The hatch lid of a small boat is ASA plastic, stiffened underneath by an aluminium frame. This piece joins the two and seals between them.

Requirements, with the datum at the middle of the frame's aft edge:

1. The frame is a flat ring 381 mm long and 216 mm wide, outer corners R32, with flanges that turn down at its opening.
2. Its opening runs from 13 to 367 mm forward and 82 mm to each side, corners R3.
3. Knob studs with 6.6 mm holes in the frame pass at 32 and 293 mm forward, 100 mm to each side.
4. No more than 1.5 mm of height is free between lid and frame.
5. A hatch gasket presses the frame upward with about 130 N. With the lid off, the 0.23 kg frame hangs from the joint.
6. The lid may warm by 50 K in the sun. Water entering at the studs must not reach the opening.
7. 300 a year.

Movement decides this joint. ASA grows about 70 millionths per kelvin more than aluminium, so over 381 mm and 50 K the two part by 1.3 mm, or 0.7 mm at each end. A rigid adhesive would pass that on as stress into the lid. Double-sided acrylic foam shears instead, and 1 mm of it fits the height.

Strength is no issue: the hanging frame weighs 2.3 N, spread over some 23,000 mm².

The tape covers the whole ring in one piece, so no butt joint can leak. It keeps an unbroken band between each stud hole and the opening, 14.7 mm wide at the narrowest. The holes are 6.6 mm, as in the frame.

It is laser cut from sheet on its liners, which needs no die and keeps the thin ring flat until it is stuck down.

The model, in CadQuery:

```python
"""Frame tape: x forward, y to port, z up from the frame's top face; the middle of the frame's aft edge is at x = 201."""

import cadquery as cq

SIDES = (-1, 1)  # starboard, port
HATCH = (214, 568, 82, 12)
FRAME = (201, 582, 108, 32)  # under the lid: carries the gasket's load to the knobs, so that the far front keeps its squeeze
FRAME_R = 2
FRAME_GAP = 2
FRAME_TAPE = 1  # acrylic foam tape, which seals the frame to the lid and lets the two grow apart in the sun
FRAME_HOLE = 6.6
KNOB_SPOTS = [(x, side * 100) for x in (233, 494) for side in SIDES]


def panel(size, grow=0):
    """A rounded rectangle on the centre line, as thick as the tape: from x, to x, half width, corner radius."""
    x0, x1, y, r = size
    return (
        cq.Workplane("XY")
        .box(x1 - x0 + 2 * grow, 2 * (y + grow), FRAME_TAPE, centered=(False, True, False))
        .translate((x0 - grow, 0, 0))
        .edges("|Z")
        .fillet(r + grow)
    )


tape = (
    panel(FRAME)
    .cut(panel((*HATCH[:3], 3), FRAME_R - FRAME_GAP))
    .faces(">Z")
    .workplane(origin=(0, 0, 0))
    .pushPoints(KNOB_SPOTS)
    .hole(FRAME_HOLE)
)

result = tape
```
